The robot's right hand is a hollow plastic shell around a steel arm bar, open toward the tray. This part closes it and fixes the hand to the bar. Sizes in mm: back from the hand's front end, up from the bar's axis, and outward from the shell's open rim.

- Rim of the hand: 0 to 119 back; its top is 33 up, its lower edge 14 down in front and 26 down at the rear.
- Rim of the wrist: 110 to 157 back, from 22 down to 26 up.
- Bar: a tube 19 square with a wall of 2.1, its near face 23 outward. It has 4.5 holes right through at 36 and 110 back.
- On the bar's far side the shell has bosses in line with those holes, for tapping screws of 4.2, up to 11 deep.
- Screws of 4.2 are stocked up to 32 long.
- Guests may knock the hand with 100 N.
- 300 a year.

From the rim to the far side of the bar is 42 mm, too far for a 32 mm screw that starts at the surface. The part therefore carries two deep sleeves, which moulding gives in one piece with the cover.

The cover is a plate of 2.5 mm ABS in the outline of hand and wrist, lying on the shell's rim. Each sleeve is 13.5 mm across at its root, and a 9 mm seat at its tip bears on the bar's near face. The screw's head sits at the bottom of a 9 mm recess, 23 mm below the surface. From there the screw passes 2.3 mm of sleeve and 19 mm of bar, and has 10.7 mm left in the shell's boss.

Tightened, the screws clamp sleeve, bar and boss as one stack, in which the tube's upper and lower walls carry the force across. A knock goes into the steel, and the thin plate is not bent.

Sleeves and recesses taper by 0.6 degrees to leave the mould. The sunken heads also keep metal away from guests' fingers.

The model, in build123d:

```python
"""Right palm, drawn where it sits on the robot.

x runs back, y outward and z up. The hand's front end lies at x = -285, the shell's rim at y = 144.5 and the bar's axis at z = 813.
"""

import math
from functools import cache
from build123d import *

TUBE = 19.05
COVER_WALL = 2.5
CLEAR = {3: 3.4, 4: 4.5, 5: 5.5, 6: 6.6, 8: 9}
ARM_Y = 177
ARM_Z = 813
HAND = [(-285, 799, 4), (-166, 787, 4), (-166, 846, 4), (-285, 846, 4)]
WRIST = [(-175, 791, 3), (-128, 791, 3), (-128, 839, 3), (-175, 839, 3)]
HAND_IN = 144.5
HAND_OUT = 200
HAND_SCREWS = (-249, -175)
HAND_SCREW_L = 32
PALM_SEAT = HAND_OUT - 2.8 - HAND_SCREW_L  # where the screws' heads bear


def outline(corners):
    """A face through corners (u, v) or (u, v, radius)."""
    points, ends, edges = [Vector(c[0], c[1]) for c in corners], [], []
    for k, (p, c) in enumerate(zip(points, corners)):
        a, b = (points[k - 1] - p).normalized(), (points[(k + 1) % len(points)] - p).normalized()
        r, half = (c[2] if len(c) > 2 else 0), math.radians(a.get_angle(b)) / 2
        ends.append((p + a * (r / math.tan(half)), p + (a + b).normalized() * (r / math.sin(half) - r), p + b * (r / math.tan(half))) if r else (p, None, p))
    for (a, mid, b), (c, _, _) in zip(ends, ends[1:] + ends[:1]):
        edges += ([] if mid is None else [Edge.make_three_point_arc(a, mid, b)]) + ([Edge.make_line(b, c)] if (c - b).length > 1e-6 else [])
    face = Face(Wire(edges))
    return face if face.normal_at().Z > 0 else -face


def prism(face, plane, start, end):
    """A flat face laid on a plane, and drawn out from start to end along its normal."""
    return Solid.extrude(plane.offset(start).location * face, plane.z_dir * (end - start))


def rod(d, start, way, length, taper=0):
    """A cylinder, or a cone that narrows by that angle a side."""
    plane = Plane(start, z_dir=way)
    return Solid.make_cone(d / 2, d / 2 - length * math.tan(math.radians(taper)), length, plane) if taper else Solid.make_cylinder(d / 2, length, plane)


def across(y):
    """The plane at that y whose u is x, whose v is z, and whose normal points to -y."""
    return Plane.XZ.offset(-y)


def palm_recesses():
    return [rod(9, (x, PALM_SEAT, ARM_Z), (0, -1, 0), 30, -0.6) for x in HAND_SCREWS]


@cache
def make_right_palm():
    """Closes the hand toward the tray; its two sleeves clamp the bar."""
    bar_face = ARM_Y - TUBE / 2
    with BuildPart() as palm:
        for corners in (HAND, WRIST):
            add(prism(outline(corners), across(HAND_IN), 0, COVER_WALL))
        for x in HAND_SCREWS:
            add(rod(13.5, (x, HAND_IN, ARM_Z), (0, 1, 0), PALM_SEAT + 2 - HAND_IN, 0.6))
            add(rod(9, (x, PALM_SEAT, ARM_Z), (0, 1, 0), bar_face - PALM_SEAT, 0.6))
            add(rod(CLEAR[4], (x, HAND_IN, ARM_Z), (0, 1, 0), 30), mode=Mode.SUBTRACT)
        add(palm_recesses(), mode=Mode.SUBTRACT)
    return palm.part


result = make_right_palm()
```
